A spring balancer takes weight off a robot's shoulder. Its springs push on a piston, and this part carries their force from the piston to an eye on the arm.

All lengths are from the eye's centre. The floor of the piston's pocket is at 994.3. The pocket is 45.1 across and 16 deep, and its floor is 20 thick with a 22 hole for a screw. The eye is a bought rod end with a male thread M36x3, whose tip is at 140. This part begins at 85.

In between, it slides up to 278 mm in two PTFE-lined bushes of 45 bore, dry, at every swing of the arm. The pull varies between 12.5 and 33 kN and never reverses. 200 a year are wanted.

The dry bushes want a hard, smooth, round surface, and bought chromed shaft of 45 mm already has it. I saw it a little long, face the ends square to 994.3 − 85 = 909.3 mm, and drill and tap them, so the running surface stays untouched.

The eye end goes first through the bushes, and a sharp edge would scrape their lining. So that end has a smooth chamfer, 3 mm long at 15° to the axis, which takes 0.8 mm off the radius.

The eye end has an M36x3 thread 62 deep. The rod end fills 55 of it, about one and a half diameters. This is the weakest section: between the thread and the outside 4.5 mm of wall remain, or 572 mm². At 33 kN that is 58 MPa. At the thread's mouth the chamfer leaves only 3.7 mm, but there the wall carries just what the first turn of the thread has passed on.

The other end sits in the piston's pocket, which centres it. An M20 x 50 screw through the piston's floor goes 30 mm into a thread 38 deep. On the screw's 245 mm², 33 kN makes 135 MPa, well within a class 12.9 screw. But the pull varies by ±10.25 kN, which alone would make ±42 MPa, and an M20 thread endures only about ±45 MPa. So the screw must be tightened to about 100 kN: the joint then never opens, and the screw feels only a small part of the variation.

The model, in CadQuery:

```python
"""Pull rod. From the piston to the eye on the lower arm.

z = 0 is the piston end, 994.3 from the eye's centre; z runs toward the eye.
"""

import math
import cadquery as cq

SHOULDER = (330, 500)  # forward and up from the middle of the base
LEAN = 8
TRUNNION = (-570, 610)
SPRING_ARM, SPRING_ANGLE = 205, 173  # the balancer's pin on the lower arm


def polar(r, angle, about=(0, 0)):
    return (about[0] + r * math.cos(math.radians(angle)), about[1] + r * math.sin(math.radians(angle)))


PITCH = {3: 0.5, 4: 0.7, 5: 0.8, 6: 1, 8: 1.25, 10: 1.5, 12: 1.75, 16: 2, 20: 2.5, 24: 3, 36: 3}
TAP_DRILL = {3: 2.5, 4: 3.3, 5: 4.2, 6: 5, 8: 6.8, 10: 8.5, 12: 10.2, 16: 14, 20: 17.5, 24: 21, 36: 33}
DRILL_POINT = 140


def turned(profile):
    """Revolves the corners (radius, height) about the z axis."""
    return cq.Workplane("XZ").polyline(profile).close().revolve(360, (0, 0), (0, 1))


def drill_point(d):
    return d / 2 / math.tan(math.radians(DRILL_POINT / 2))


def tapped(d, length):
    """The room of a blind tapped hole that runs down from z = 0."""
    drill, depth = TAP_DRILL[d], length + 3 * PITCH[d]
    return turned([(0, 0), (d / 2, 0), (d / 2, -length), (drill / 2, -length), (drill / 2, -depth), (0, -depth - drill_point(drill))])


PISTON_X = -290
PULL_ROD_D = 45
ROD_LEAD = (3, 15)  # length, and degrees to the axis, of the smooth chamfer that enters the bushes
ROD_END_SHANK = (36, 140)
EYE_NECK = 85
PIN_IN_TURRET = polar(SPRING_ARM, SPRING_ANGLE - LEAN, SHOULDER)
PIN_REACH = math.dist(PIN_IN_TURRET, TRUNNION)
PULL_ROD = PIN_REACH - EYE_NECK - PISTON_X

piston_end = tapped(20, 38).rotate((0, 0, 0), (1, 0, 0), 180)
eye_end = tapped(ROD_END_SHANK[0], ROD_END_SHANK[1] - EYE_NECK + 7).translate((0, 0, PULL_ROD))

r, (lead, angle) = PULL_ROD_D / 2, ROD_LEAD
rod = (
    turned([(0, 0), (r, 0), (r, PULL_ROD - lead), (r - lead * math.tan(math.radians(angle)), PULL_ROD), (0, PULL_ROD)])
    .cut(piston_end)
    .cut(eye_end)
)

result = rod
```
